- Carries a door handle's twist through the door to the latch crank behind it.
- Datum: the door's front face, z forward, on the axis.
- Bearing: a greased 12 mm bore in a fixed brass plate, from z -14 to 8.
- Handle: its back at z 8.2, with a 10 mm bore 12 deep and a 3 mm cross hole at z 13.7, parallel to two sides of the crank's square hole.
- Crank: 8 thick, from z -14.2 to -22.2, with a square hole of 8.1. It must come off for service and must not rattle off.
- Torque: 2.4 N m in use, 8 N m against a jammed latch, through 90°.
- Quantity: 200 a year. Indoors, wiped with cleaning agents.

Nearly all of it is round and concentric, so it is turned from free-cutting 303 stainless, and the square is milled afterwards. Stainless needs no plating that would wear off in the bearing.

The journal is 11.92 in the 12 bore and 22.4 long against 22 of plate, which leaves 0.2 at each end. In front it steps to 9.97 for the handle, with a 3 mm cross hole for a pin.

At the back is an 8 mm square. At 8 N m it shears with 8,000/(0.208 x 512) = 75 MPa, a little more with the tapped hole in it. The square is 7.8 long, 0.2 short of the crank's back, so an M4 screw and washer in its end clamp the crank hard against the journal's shoulder. The handle's torque reverses and the crank has 0.1 of play on the square, which could work a plain screw loose, so it goes in with medium-strength thread-locker, which still lets it out for service. The thread is 9 deep.

The model, in build123d:

```python
"""Handle spindle."""

import math
from build123d import *

PITCH = {3: 0.5, 4: 0.7, 5: 0.8, 6: 1, 8: 1.25, 12: 1.75}
ESCUTCHEON = (70, 80, 8)
BOSS_L = 14
CROSS_PIN = (3, 16)
SPINDLE_D, SPINDLE_SQUARE, HANDLE_BORE, SPINDLE_GRIP, END_PLAY = 12, 8, 10, 11, 0.2
CRANK_T = 8
CRANK_Y = BOSS_L + END_PLAY
SPINDLE_NECK, SPINDLE_END, END_THREAD = ESCUTCHEON[2] + END_PLAY, END_PLAY - CRANK_Y - CRANK_T, 9
RUNNING = 0.08
MIDDLE = ((0, 0),)


def pad(size, z0, z1, at=MIDDLE, r=0, on=Plane.XY, mode=Mode.ADD):
    with BuildSketch(on.offset(z0)) as outline:
        with Locations(*at):
            RectangleRounded(size[0], size[1], r) if r else Rectangle(size[0], size[1])
    extrude(outline.sketch, amount=z1 - z0, dir=on.z_dir, mode=mode)


def boss(d, z0, z1, at=MIDDLE, on=Plane.XY, mode=Mode.ADD):
    with BuildSketch(on.offset(z0)) as outline:
        with Locations(*at):
            Circle(d / 2)
    extrude(outline.sketch, amount=z1 - z0, dir=on.z_dir, mode=mode)


def drill(d, z0, z1, at=MIDDLE, on=Plane.XY):
    boss(d, z0, z1, at, on, Mode.SUBTRACT)


def tap(d, face, depth, at=MIDDLE, on=Plane.XY):
    """A blind thread; its core hole runs three pitches further. A negative depth goes down."""
    drill(d, face, face + depth, at, on)
    drill(d - PITCH[d], face, face + depth + math.copysign(3 * PITCH[d], depth), at, on)


def revolved(points, mode=Mode.ADD, at=(0, 0)):
    """A closed outline of (radius, z) turned about an upright axis."""
    with BuildSketch(Plane((*at, 0), x_dir=(1, 0, 0), z_dir=(0, -1, 0))) as outline:
        Polygon(*points, align=None)
    revolve(outline.sketch, Axis((*at, 0), (0, 0, 1)), mode=mode)


def turned(z, *steps, mode=Mode.ADD):
    """Steps of (diameter, up to z), from z upward."""
    points = [(0, z)]
    for d, top in steps:
        points += [(d / 2, z), (d / 2, top)]
        z = top
    revolved([*points, (0, z)], mode)


def top_edges(part):
    return part.faces().sort_by(Axis.Z)[-1].outer_wire().edges()


with BuildPart() as spindle:
    turned(-CRANK_Y, (SPINDLE_D - RUNNING, SPINDLE_NECK), (HANDLE_BORE - 0.03, SPINDLE_NECK + SPINDLE_GRIP))
    chamfer(top_edges(spindle), 0.5)
    pad((SPINDLE_SQUARE, SPINDLE_SQUARE), SPINDLE_END, -CRANK_Y, r=0.5)
    tap(4, SPINDLE_END, END_THREAD)
    drill(CROSS_PIN[0], -SPINDLE_D, SPINDLE_D, [(0, SPINDLE_NECK + SPINDLE_GRIP / 2)], Plane.YZ)

result = spindle.part
```
